Please design the gear on the motor shaft of a small walking model. It turns a horizontal crankshaft at the same speed, through an equal gear that will copy your teeth.

Take the point where the two axes cross as datum, z up. The motor's D shaft, 3 mm across and 2.5 mm over the flat, comes from below and ends at z −5.7. A fixed deck lies at z −10.6 and can take thrust. The crankshaft, 4.6 mm thick, crosses at z 0. Walls stand 9.6 mm from the motor's axis.

Torque is 9.4 mN·m rated and 37.5 mN·m stalled, at 34 rpm, dry. Owners will turn the model upside down, and the gear must not jam then. It is pushed on from above before the crankshaft goes in. We build 50 a year.

Equal speed on intersecting axes calls for a 1:1 straight bevel. For 50 a year it is filament-printed in PLA, on its hub with the teeth up; the back cone leans 45 degrees and needs no support.

A nozzle wants coarse teeth: ten of module 1.25, 3 mm wide, stub form, with 0.25 mm backlash. The gear is 13.9 mm across and clears the walls. At stall a tooth takes 37.5 / 5.2 = 7.2 N at mid-face, or about 12 MPa at its root.

The teeth push the gear down, so its 7 mm hub runs on the deck with 0.1 mm play. The D bore has 0.1 mm a side and ends 0.6 mm past the shaft, which therefore never bottoms.

A conical nose rises from the front face to 0.1 mm below the crankshaft. Upside down, it stops the gear before it drops into the mesh.

The part in build123d (millimetres):

```python
"""Bevel pinion. The teeth thrust its hub on the deck; its nose stops under the crankshaft, so that it cannot fall into the mesh."""

import math
from build123d import *

PUSH = 0.1  # play a side of what is pushed together; printed bores close up by most of it
LEAD = 0.3  # lead-in chamfers
TIP_ROOM = 0.6
MOTOR_DROP = 15  # crankshaft to the gearbox's face
OUTPUT_D = 3
OUTPUT_FLAT = 2.5
OUTPUT_L = 9.3
DECK_T = 4.4
TEETH, MODULE = 10, 1.25
PRESSURE_ANGLE, ADDENDUM, DEDENDUM, BACKLASH, FACE_W = 20, 0.8, 1, 0.25, 3  # stub teeth
HUB_D = 7
END_PLAY = 0.1  # of the pinion at the deck and at the crankshaft
NOSE_BASE_D, NOSE_TIP_D = 5, 2  # the pinion's nose
SHAFT_D = 4.6


def sin(degrees):
    return math.sin(math.radians(degrees))


def cos(degrees):
    return math.cos(math.radians(degrees))


PITCH_R = MODULE * TEETH / 2
CONE = PITCH_R / cos(45)
TOE = 1 - FACE_W / CONE
TOE_DEPTH = TOE * (PITCH_R + DEDENDUM * MODULE * sin(45))  # a gear's front face from the apex
ON = (Align.CENTER, Align.CENTER, Align.MIN)


def dee(diameter, flat):
    """A D section with its flat toward +x, so far from the axis."""
    with BuildSketch() as section:
        Circle(diameter / 2)
        with Locations((flat, 0)):
            Rectangle(diameter, diameter, align=(Align.MIN, Align.CENTER), mode=Mode.SUBTRACT)
    return section.sketch


def tooth_space(share):
    """The space between two bevel teeth, square to the pitch cone at this share of its length (Tredgold's involute)."""
    base = CONE * cos(PRESSURE_ANGLE)

    def involute(radius):
        angle = math.acos(min(base / radius, 1))
        return math.tan(angle) - angle

    def flank(radius):
        angle = (math.pi * MODULE + BACKLASH) / (4 * CONE) + involute(radius) - involute(CONE)
        return share * radius * math.sin(angle), share * (radius * math.cos(angle) - CONE)

    root, start, pitch, tip = (flank(r) for r in (CONE - DEDENDUM * MODULE, base, CONE + MODULE / 10, CONE + 1.2 * MODULE))
    with BuildSketch(Plane((share * PITCH_R, 0, -share * PITCH_R), x_dir=(0, 1, 0), z_dir=(1, 0, -1))) as space:
        with BuildLine():
            Polyline((0, root[1]), root, start)
            ThreePointArc(start, pitch, tip)
            Line(tip, (0, tip[1]))
            mirror(about=Plane.YZ)
        make_face()
    return space.sketch


def bevel_gear(back, first_space):
    """Teeth and hub, with the apex at the origin and the hub's end at z = -back."""
    tip, root = (Vector(PITCH_R + h * cos(45), h * sin(45) - PITCH_R) for h in (ADDENDUM * MODULE, -DEDENDUM * MODULE))
    with BuildPart() as space:
        loft([tooth_space(TOE - 0.15), tooth_space(1.15)], ruled=True)
    with BuildPart() as gear:
        with BuildSketch(Plane.XZ):
            Polygon((0, -back), (HUB_D / 2 - LEAD, -back), (HUB_D / 2, LEAD - back), (HUB_D / 2, HUB_D / 2 - 2 * PITCH_R),
                    tip, tip * TOE, (root.X * TOE, -TOE_DEPTH), (0, -TOE_DEPTH), align=None)
        revolve(axis=Axis.Z)
        with PolarLocations(0, TEETH, first_space):
            add(space.part, mode=Mode.SUBTRACT)
    return gear.part


back = MOTOR_DROP - DECK_T - END_PLAY
with BuildPart() as pinion:
    add(bevel_gear(back, 90))
    with Locations((0, 0, -TOE_DEPTH)):
        Cone(NOSE_BASE_D / 2, NOSE_TIP_D / 2, TOE_DEPTH - SHAFT_D / 2 - END_PLAY, align=ON)
    with BuildSketch(Plane.XY.offset(-back)):  # for the N20 D shaft, which does not bottom
        add(dee(OUTPUT_D + 2 * PUSH, OUTPUT_FLAT - OUTPUT_D / 2 + PUSH))
    extrude(amount=OUTPUT_L - DECK_T - END_PLAY + TIP_ROOM, mode=Mode.SUBTRACT)
    chamfer(pinion.faces().sort_by(Axis.Z)[0].inner_wires()[0].edges(), LEAD)

result = pinion.part
```
